- Hangs a forward-looking distance sensor under the front of a food tray.
- Datum: the middle of two M3 threads, 14 mm apart, in the front face of a 12.7 mm square bar. They lie at half the bar's height.
- The tray rests on the bar, 6.35 mm above the threads, and overhangs the tab.
- The sensor has an M18 thread, a 23 mm front flange and a nut 23 mm across flats behind. It weighs 25 g.
- To see past the tray's rim its axis lies 29 mm below the threads, square to the bar's front face.
- Drinks drip here and staff wipe it daily.
- Needed: 600 a year, two on each robot.

A 25 g sensor 29 mm below its screws loads the tab with next to nothing, so a flat strip will do. Both the bar's face and the sensor's seat are upright, so it needs no bend. I laser-cut it from 1.9 mm stainless 304, which stands drips and wiping without paint that the nut would chip.

The strip is 26 × 50 mm with 2 mm corners. That width leaves 3.8 mm of steel on each side of the 18.4 mm sensor hole and backs the whole 23 mm flange. The top edge stops 1 mm short of the tray, so the tray rests on the bar and not on the tab. The two 3.4 mm holes lie 5.4 mm below that edge. The nut behind the tab ends more than 9 mm under the bar, so it can be turned with the tab in place.

The model, in build123d:

```python
"""Sonar tab.

The origin is on the sensor's axis, in the face that lies on the bar; y points up and z forward.
The middle of the bar's two threads is at y = 29.
"""

from build123d import *

SEAT_Z = 937
BRACKET_T = 2.66
BAR_T = 12.7
TAB_T = 1.9
TOP_TRAY_Z = SEAT_Z + BRACKET_T + BAR_T
SONAR_Z = 917
SONAR_D = 18
SONAR_TAB = (26, 50)
SONAR_SCREW_PITCH = 14
CLEAR = {2: 2.4, 2.5: 2.9, 3: 3.4, 4: 4.5, 5: 5.5, 6: 6.6, 8: 9}


def punch(places, d):
    with Locations(*places):
        Circle(d / 2, mode=Mode.SUBTRACT)


SONAR_TAB_HOLES = [(k * SONAR_SCREW_PITCH / 2, TOP_TRAY_Z - BAR_T / 2 - SONAR_Z) for k in (-1, 1)]

with BuildPart() as part:
    with BuildSketch():
        with Locations((0, TOP_TRAY_Z - 1 - SONAR_Z)):
            RectangleRounded(*SONAR_TAB, 2, align=(Align.CENTER, Align.MAX))
        punch([(0, 0)], SONAR_D + 0.4)
        punch(SONAR_TAB_HOLES, CLEAR[3])
    extrude(amount=TAB_T)

result = part.part
```
